Behind a tubular infrared lamp of 1,100 W, this part throws the rearward heat out through the front of a lamp housing. The housing is an extrusion, 530 mm long and open at both ends until its caps go on. Its flat shelf, 34 mm wide, is the datum. The lamp's axis lies 27.5 mm in front of it. Ledges along both sides of the housing's mouth start 61.5 mm in front of the shelf, and there is 160 mm of width behind them. Lamp clips are screwed through the part into the shelf, with 2.9 mm screws 246 mm to each side of the middle and 11 mm above and below the centreline. Slots in the housing's back let air out. Dust gets in and is wiped off. We build 6,000 a year, at low cost.

A smooth curve would need a forming tool, while flat facets need only straight folds. I blank the part from film-covered mirror sheet, 0.5 mm stainless 304, and fold it six times. Stainless keeps its polish when dust is wiped off. It absorbs more heat than aluminium, and the slots behind it have to carry that away.

The middle facet is 34 mm wide and lies on the shelf. On each side follow facets of 28, 32 and 23 mm, bent by a further 26, 26 and 18 degrees. Traced from the lamp to the middle of each facet, the heat leaves about 3, 16 and 32 degrees off straight ahead, the outer two inward.

The trough is 142 mm wide and 60 mm deep, so its edges end just behind the ledges. It slides in from one end, and is 526 mm long. The 3.4 mm holes let the clip screws hold it down.

The model, in FreeCAD:

```python
"""Reflector."""

import math
import FreeCAD as App
import Part
from FreeCAD import Vector

SHELL_L = 530
MIRROR_T, FACET_W, FACETS = 0.5, 34, [(26, 28), (26, 32), (18, 23)]  # bend angle and width
HOLDER_X = 246
HOLDER_SCREWS = [(0, -11), (0, 11)]


def polar(length, slope):
    a = math.radians(slope)
    return Vector(length * math.cos(a), 0, length * math.sin(a))


def add_line(profile, points, end):
    profile.append(Part.LineSegment(points[-1], end).toShape())
    points.append(end)


def bend(profile, points, r, start, end):
    """Adds a bend of radius r to a profile, between two slopes in degrees."""
    first = points[-1]
    centre = first + polar(r, start + 90)
    middle = centre - polar(r, (start + end) / 2 + 90)
    last = centre - polar(r, end + 90)
    profile.append(Part.Arc(first, middle, last).toShape())
    points.append(last)


SHELF_HOLES = [(s * HOLDER_X, z) for s in (1, -1) for _, z in HOLDER_SCREWS]


def make_reflector():
    # the outer side, from the middle to the rim
    profile, points = [], [Vector(0, 0, 0)]
    add_line(profile, points, Vector(FACET_W / 2, 0, 0))
    slope = 0
    for angle, facet in FACETS:
        bend(profile, points, 3 * MIRROR_T, slope, slope + angle)
        slope += angle
        add_line(profile, points, points[-1] + polar(facet, slope))

    # the rim, and the inner side back to the middle
    add_line(profile, points, points[-1] + polar(MIRROR_T, slope + 90))
    for angle, facet in reversed(FACETS):
        add_line(profile, points, points[-1] - polar(facet, slope))
        bend(profile, points, 2 * MIRROR_T, slope, slope - angle)
        slope -= angle
    add_line(profile, points, Vector(0, 0, MIRROR_T))
    add_line(profile, points, points[0])

    length = SHELL_L - 4
    face = Part.Face(Part.Wire(profile))
    half = face.translated(Vector(0, -length / 2, 0)).extrude(Vector(0, length, 0))
    shell = half.fuse(half.mirror(Vector(0, 0, 0), Vector(1, 0, 0))).removeSplitter()
    holes = [Part.makeCylinder(3.4 / 2, MIRROR_T, Vector(z, x, 0)) for x, z in SHELF_HOLES]
    return shell.cut(holes)


result = make_reflector()
Part.show(result)
```
